Two aerials stand on the roof of a small drone that flies at up to 20 m/s in rain and is often set down upside down or pushed into a case. Each is a flexible printed 2.4 GHz dipole, 66 x 10 x 0.4 mm, which needs a holder that keeps it upright in the wind, covers it and survives being bent over. From the roof's mounting point, measured along the holder, the roof can take a root up to 12 mm deep, 10 mm thick and 42 mm long, and the dipole's lower end must stay bare at 15 mm below that point for its coaxial lead. The need is 400 a year.

A stiff holder would snap or tear out of the roof, so I mould it in EPDM rubber, which bends, springs back and stands weather. Its filler must be silica, not the usual carbon black, which would weaken and detune the aerial. The dipole lies in the mould as an insert. The mould's halves grip its bare 3 mm tail, but flowing rubber would push the other 63 mm aside. So the dipole is laid between two equal blanks of raw rubber, each shaped roughly like half the fin, and these are pressed and cured together, which keeps it in the middle.

The section is an ellipse, for low drag. It tapers from 39 x 6.5 mm at the root to 18 x 3.2 mm at the tip, because bending is greatest at the roof. The root goes 12 mm down for gluing and the tip stands 61 mm up.

The dipole ends at 51 mm, which leaves 10 mm of solid rubber above it to take knocks. At that height the fin is still about 3.6 mm thick, so some 1.4 mm covers each face even at the dipole's edges. The taper and smooth faces also let the mould open sideways.

The part in build123d (millimetres):

```python
"""Fin."""

from build123d import *

FIN_ROOT = (6.5, 39)
FIN_TIP = (3.2, 18)
FIN_FROM = -12
FIN_TO = 61
RADIATOR = (0.4, 10, 66)


def block(xs, ys, zs):
    return Solid.make_box(max(xs) - min(xs), max(ys) - min(ys), max(zs) - min(zs), Plane((min(xs), min(ys), min(zs))))


def fin_blade(grow=0):
    ends = [(FIN_FROM, *FIN_ROOT), (FIN_TO, *FIN_TIP)]
    return Solid.make_loft([Wire([Edge.make_ellipse(chord / 2 + grow, thick / 2 + grow, Plane((0, 0, z), x_dir=(0, 1, 0), z_dir=(0, 0, 1)))]) for z, thick, chord in ends], ruled=True)


def radiator_shape():
    return block((-RADIATOR[0] / 2, RADIATOR[0] / 2), (-RADIATOR[1] / 2, RADIATOR[1] / 2), (FIN_FROM - 3, FIN_FROM - 3 + RADIATOR[2]))


with BuildPart() as fin:
    add(fin_blade())
    add(radiator_shape(), mode=Mode.SUBTRACT)

result = fin.part
```
